Needed: 20 a year of a small coupling between the lower end of a piezo bender and the acrylic bar that lengthens it. Datum: the bender's lower edge (z = 0, up positive) and its middle plane (x = 0, outward positive).

- The ceramic is 9.6 mm wide and 0.65 thick, with square edges. Only its lowest 3.5 mm may be covered.
- A spring pack, 7 mm wide and 1.4 mm thick when loaded, lies on its outer face. It must be pressed with 8 N, centred at z = 1.3.
- The bar's upper end, 4 × 4 mm, is centred on the bender. Its end face is at z = −1.1. It must stand square and be bonded permanently.
- Worst moment through the joint: 17 mN m, reversing.
- It swings with the bender many times a second, so it should weigh under 0.6 g.
- Indoor laboratory use.

Acrylic bonds to the acrylic bar with cement and is light, so the clamp is milled from cast acrylic sheet: 13 × 5.5 × 5.3 mm.

From above, a slot 9.85 mm wide and 3.5 deep takes the ceramic, which stands on its floor against the inner wall in epoxy. The slot's inner corners are relieved for the square edges. It is 2.3 mm across, 0.25 mm more than the ceramic and the loaded spring pack.

An M2 screw at the height of the pack's centre gives the 8 N. The outer wall alone is 1.5 mm thick, so a 1.6 mm boss lengthens the thread to 3.1 mm.

From below, a groove 4.15 mm wide and 0.7 deep locates the bar by two flanks and an outer end stop. It is open inward, so the bar can be pushed against the stop. Between slot and groove 1.1 mm remains.

The model, in build123d:

```python
"""Tip clamp. Top face on z = 0, so the bender's lower edge, the brief's datum, is at z = -3.5 here.

The screw presses the bender, through the spring pack, against the slot's inner wall.
"""

from build123d import *

EXTENSION_T = 4
EXTENSION_TOP_W = 4
BENDER_W = 9.6
BENDER_T = 0.65
SEAT_W = BENDER_W + 0.25  # the slot takes the bender between two flanks and on its floor
CLAMP_W, CLAMP_H, CLAMP_IN, CLAMP_OUT = 13, 5.3, 2, 3.5
SLOT_W, SLOT_DEPTH, SLOT_R = 2.3, 3.5, 0.55  # the bender stands on its floor, bedded in epoxy on the inner wall
GROOVE_DEPTH, GROOVE_PLAY = 0.7, 0.15  # for the extension, whose milled end is cemented to its floor
CLAMP_SCREW_DOWN = 2.2
BOSS_D, BOSS_L = 4.2, 1.6  # it lengthens the thread in the acrylic
LEAD_IN = 0.3
M2 = (2, 0.4, 3.8, 1.5)
FACE = BENDER_T / 2
OUTWARD, INWARD = (Align.MIN, Align.CENTER), (Align.MAX, Align.CENTER)


def clamp_slot():
    """Its inner corners are relieved for the bender's square edges."""
    with BuildSketch() as slot:
        with Locations((-FACE, 0)):
            Rectangle(SLOT_W, SEAT_W, align=OUTWARD)
            fillet(slot.vertices().group_by(Axis.X)[-1], SLOT_R)
            with GridLocations(0, SEAT_W - 2 * SLOT_R, 1, 2):
                Circle(SLOT_R)
    return slot.sketch


def clamp_groove():
    """Open inward, toward -x. It locates the extension by two flanks and its outer end, whose corners are relieved."""
    width = EXTENSION_TOP_W + GROOVE_PLAY
    with BuildSketch() as groove:
        with Locations((EXTENSION_T / 2, 0)):
            Rectangle(EXTENSION_T + CLAMP_IN, width, align=INWARD)
            with GridLocations(0, width - 2 * SLOT_R, 1, 2):
                Circle(SLOT_R)
    return groove.sketch


slot, groove = clamp_slot(), clamp_groove()
with BuildPart() as clamp:
    with BuildSketch():
        with Locations((-CLAMP_IN, 0)):
            Rectangle(CLAMP_IN + CLAMP_OUT, CLAMP_W, align=OUTWARD)
    extrude(amount=-CLAMP_H)
    extrude(slot, -SLOT_DEPTH, mode=Mode.SUBTRACT)
    chamfer(clamp.faces().sort_by(Axis.Z)[-1].inner_wires()[0].edges(), LEAD_IN)
    extrude(Pos(0, 0, -CLAMP_H) * groove, GROOVE_DEPTH, mode=Mode.SUBTRACT)
    with BuildSketch(Plane.YZ.offset(CLAMP_OUT)):
        with Locations((0, -CLAMP_SCREW_DOWN)):
            Circle(BOSS_D / 2)
    extrude(amount=BOSS_L)
    with BuildSketch(Plane.YZ):
        with Locations((0, -CLAMP_SCREW_DOWN)):
            Circle(M2[0] / 2)
    extrude(amount=CLAMP_OUT + BOSS_L, mode=Mode.SUBTRACT)

result = clamp.part
```
